Datum: rear face of a solenoid's 3 mm steel end disc, and the solenoid's axis.

- Brings three leads out, keeps spray out and poured resin in, and takes tugs on the leads.
- Notch in the disc: 12.1 mm wide, from 9.1 mm off the axis out to the rim, inner corners 2.5 mm.
- The can surrounds it at 36.8 mm diameter, with a ledge in front (35 mm bore) and a rolled rim behind (34.4 mm).
- Leads: 3 mm, at 11.7 mm out and 3.5 mm to either side, and at 14 mm out in the middle. Their solder sockets, also 3 mm, end 0.5 mm behind the disc.
- In front, a plastic barrel of 18 to 20 mm diameter ends 1 mm from the disc.
- Behind, the leads turn inward across the disc on a 9 mm radius; they must not chafe on the rim.
- -30 to 100 °C. 50,000 a year.

Rubber can seal on all these faces at once: squeezed between some, it swells against the others. Fluororubber stands the heat, in a low-temperature grade for -30 °C.

The neck is 12.4 mm wide in the 12.1 mm notch and reaches out to the can's 36.8 mm bore, so ledge and rim trap it. Only its width is oversize; from the notch's floor to the bore, and from ledge to rim, it is drawn to size. The 0.3 mm squeeze is 2.4% of the width and lengthens the neck by about half that share, 0.1 mm on 9.3 mm. The sockets in their tight holes spread it further, so it presses on those faces too. In front, a 1.2 mm thick lip spreads 1.2 mm past the neck on each side, to keep the resin in. The barrel leaves its inner edge only 1 mm, and so bears on the rubber there.

Three straight 2.7 mm holes grip leads and sockets alike, since both are 3 mm. About 1.2 mm of rubber remains between neighbours.

Behind the disc the body stands 3.5 mm high and supports the leads before they turn. On its outer side a hood, 7.5 mm wide, rises to 9.3 mm and stands between the leads and the rim's edge. It all draws straight out of a two-part mould.

CAD program (OpenSCAD, mm):

```openscad
/* Grommet. The origin lies on the solenoid's axis, at the end disc's rear face; z runs forward into the can, x out through the notch. Its three straight holes grip the leads, and sheathe the sockets where these pass the disc.
Its neck is squeezed in the notch, between the can's shoulder and rim; its hood keeps the leads off the rim. */

$fn = 96;
ARC_FN = 360; // for the arcs about the disc's origin
EPS = 0.01;

RUBBER_GRIP = 0.3; // by which the holes grip leads and sockets, on the diameter
SLIP = 0.1; // play of pieces that drop in
CAN_D = 39;
RIM_T = 1.1;
CAN_SEAT = CAN_D - 2 * RIM_T;
DISC_T = 3;
POSTS = [[11.7, -3.5], [14, 0], [11.7, 3.5]]; // pull, hold, common
HOOD_W = 7.5;
HOOD_H = 9.3;
HOOD_EDGE = 1.5;
GROMMET_R = 16.5;
GROMMET_X = 9.1;
GROMMET_W = 12.4;
GROMMET_H = 3.5;
GROMMET_EDGE = 2.5;
GROMMET_LIP = 1.2;
GROMMET_TAPER = 3;
HOOD_X = 13.4;
LEAD_D = 3;

hood_r = GROMMET_R - 2 * SLIP;

// The lead exit, rounded inside and closed by an arc about the disc's origin.
module grommet_outline(width, radius) {
    intersection() {
        circle(r = radius, $fn = ARC_FN);
        hull() {
            for (side = [-1, 1])
                translate([GROMMET_X + GROMMET_EDGE, side * (width / 2 - GROMMET_EDGE)])
                    circle(r = GROMMET_EDGE);
            translate([GROMMET_X + GROMMET_EDGE, -width / 2])
                square([radius, width]);
        }
    }
}

// The hood's section, drawn in by inset on all sides but the flat one at HOOD_X.
module hood_outline(inset = 0) {
    corner = HOOD_EDGE + SLIP;
    intersection() {
        offset(r = corner - inset)
            offset(delta = -corner)
                intersection() {
                    circle(r = hood_r, $fn = ARC_FN);
                    translate([0, -HOOD_W / 2])
                        square([2 * hood_r, HOOD_W]);
                }
        translate([HOOD_X, -HOOD_W])
            square([hood_r, 2 * HOOD_W]);
    }
}

module hood() {
    hull() {
        translate([0, 0, HOOD_EDGE - HOOD_H])
            linear_extrude(HOOD_H - HOOD_EDGE + EPS)
                hood_outline();
        // rounded lower edge
        for (a = [0 : 3.75 : 86.25])
            translate([0, 0, HOOD_EDGE * (1 - cos(a)) - HOOD_H])
                linear_extrude(EPS)
                    hood_outline(HOOD_EDGE * (1 - sin(a)));
    }
}

module neck() {
    hull() {
        linear_extrude(EPS)
            grommet_outline(GROMMET_W, GROMMET_R);
        translate([0, 0, -GROMMET_H])
            linear_extrude(EPS)
                offset(delta = -GROMMET_H * tan(GROMMET_TAPER))
                    grommet_outline(GROMMET_W, GROMMET_R);
    }
}

module leads() {
    for (post = POSTS)
        translate(post)
            cylinder(d = LEAD_D - RUBBER_GRIP, h = 4 * HOOD_H, center = true);
}

module grommet() {
    difference() {
        union() {
            hood();
            neck();
            linear_extrude(DISC_T)
                grommet_outline(GROMMET_W, CAN_SEAT / 2);
            translate([0, 0, DISC_T])
                linear_extrude(GROMMET_LIP)
                    grommet_outline(GROMMET_W + 2 * GROMMET_LIP, GROMMET_R);
        }
        leads();
    }
}

grommet();
```
